- Carries three planet gears and drives a pinion shaft. Distances run from the shaft's end face toward the motor.
- Shaft end: 16 mm socket, 6.5 mm deep; three 6 mm pins on a 28 mm circle, midway between the planets, standing 7 mm out; an M10 screw along the axis, reaching to 6.5 mm. Round the shaft, flush with its end face, lies a spacer 47 mm across; the piece must press it against the bearing behind, to preload it.
- Planets: 29 mm across, on 10 mm pins, on a 45 mm circle. With washers each needs 18 mm of length, from 7 mm on. The pins' places must hold within 0.03 mm.
- A sun gear, 20 mm across, turns in the middle.
- A plate will hold the pins' far ends; it needs firm support at 25 mm.
- Surrounding bore: 70 mm. From 8 to 24 mm it gives way to a ring gear, 70.4 mm across the tips, in which the planets roll.
- Load: 143 N m, 600 rpm, either way; in grease.
- 500 a year.

Three pins share 143 N m, so each takes 143/0.0225/3 = 2.1 kN. Held at one end only, a pin would lean by about 0.014 mm across a planet's width and load the teeth at one end. So I leave three posts standing between the planets to carry the plate, with two M5 threads in each.

The piece is 42CrMo4 bar, bought quenched and tempered, so nothing moves after cutting. Boss and faces are ground first. From them the windows are milled and the planets' pin holes bored to place and reamed to size in one set-up, which is how they keep to 0.03 mm.

The outside is 66 mm, 2 mm clear of the bore all round. The windows are 31 mm wide, 1 mm more than a planet on each side. The cheek is 7 mm thick, and with the 6 mm boss it gives the M10 13 mm of thread, of which the screw fills 12.5 mm. The drive pins see 120 MPa of shear; their holes are finished through carrier and shaft together, so that all three bear.

CAD program (OpenSCAD, mm):

```openscad
// Carrier.

$fn = 192;

EPS = 0.01;

CLOSE = 0.01;  // off a ground register that centres gears
PRESS = 0.03;  // off the hole of a pin
EDGE = 0.5;
RIM_EDGE = 0.3;

// Rings: [bore, outside, width]
NEEDLE_CAGE = [10, 13, 16];  // K 10x13x16 on an h5 pin in a G6 bore
THRUST_WASHER = [10, 24, 1];  // AS 1024
DOWEL = 6;
END_SCREW = 10;
BOSS = 16;
BOSS_LENGTH = 6;
DRIVE_CIRCLE = 28;
MODULE = 1;
SUN_TEETH = 18;
PLANET_TEETH = 27;
PLANETS = 3;
PLANET_ORBIT = MODULE * (SUN_TEETH + PLANET_TEETH) / 2;
CAGE = 66;
CHEEK = 7;
POST_BORE = 36;
WINDOW_WIDTH = 31;
WINDOW_LENGTH = NEEDLE_CAGE[2] + 2 * THRUST_WASHER[2];
POST_CIRCLE = 54;
POST_SPREAD = 23;
POST_TAP = [5, 11, 13];  // size, depths of the thread and of the core hole
POST_PITCH = 0.8;
PIN = NEEDLE_CAGE[0];


// Places the children on a pitch circle.
module circle_of(diameter, count, first = 0) {
    for (k = [0 : count - 1])
        rotate([0, 0, first + 360 * k / count])
            translate([diameter / 2, 0, 0])
                children();
}


// Hole down from z = 0, with a 90 degree mouth.
module hole(diameter, depth, mouth = 0) {
    translate([0, 0, -depth])
        cylinder(d = diameter, h = depth + EPS);
    if (mouth > 0)
        translate([0, 0, -mouth])
            cylinder(r1 = diameter / 2, r2 = diameter / 2 + mouth + EPS, h = mouth + EPS);
}


module tapped(tap, pitch) {
    hole(tap[0], tap[1]);
    hole(tap[0] - pitch, tap[2]);
}


// Turned, before the wall is milled away to three posts.
module carrier_section() {
    boss_r = (BOSS - CLOSE) / 2;
    cage_r = CAGE / 2;
    bore_r = POST_BORE / 2;
    plate_z = CHEEK + WINDOW_LENGTH;
    polygon([
        [END_SCREW / 2, -BOSS_LENGTH],
        [boss_r - EDGE, -BOSS_LENGTH],
        [boss_r, -BOSS_LENGTH + EDGE],
        [boss_r, 0],
        [cage_r - EDGE, 0],
        [cage_r, EDGE],
        [cage_r, plate_z - RIM_EDGE],
        [cage_r - RIM_EDGE, plate_z],
        [bore_r + RIM_EDGE, plate_z],
        [bore_r, plate_z - RIM_EDGE],
        [bore_r, CHEEK],
        [END_SCREW / 2, CHEEK]
    ]);
}


module window_outline() {
    hull()
        for (x = [PLANET_ORBIT, 2 * PLANET_ORBIT])
            translate([x, 0])
                circle(d = WINDOW_WIDTH);
}


// Open toward the motor: washers, needles and planets drop over the standing pins, and the plate closes it.
module carrier() {
    difference() {
        rotate_extrude()
            carrier_section();

        translate([0, 0, CHEEK]) {
            linear_extrude(height = WINDOW_LENGTH + EPS)
                circle_of(0, PLANETS)
                    window_outline();
            circle_of(2 * PLANET_ORBIT, PLANETS)
                hole(PIN - PRESS, CHEEK + EPS, mouth = 0.3);
            circle_of(DRIVE_CIRCLE, PLANETS, 180 / PLANETS)
                hole(DOWEL, CHEEK + EPS);
        }

        translate([0, 0, CHEEK + WINDOW_LENGTH])
            for (way = [-1, 1])
                circle_of(POST_CIRCLE, PLANETS, 180 / PLANETS + way * POST_SPREAD / 2)
                    tapped(POST_TAP, POST_PITCH);
    }
}


carrier();
```
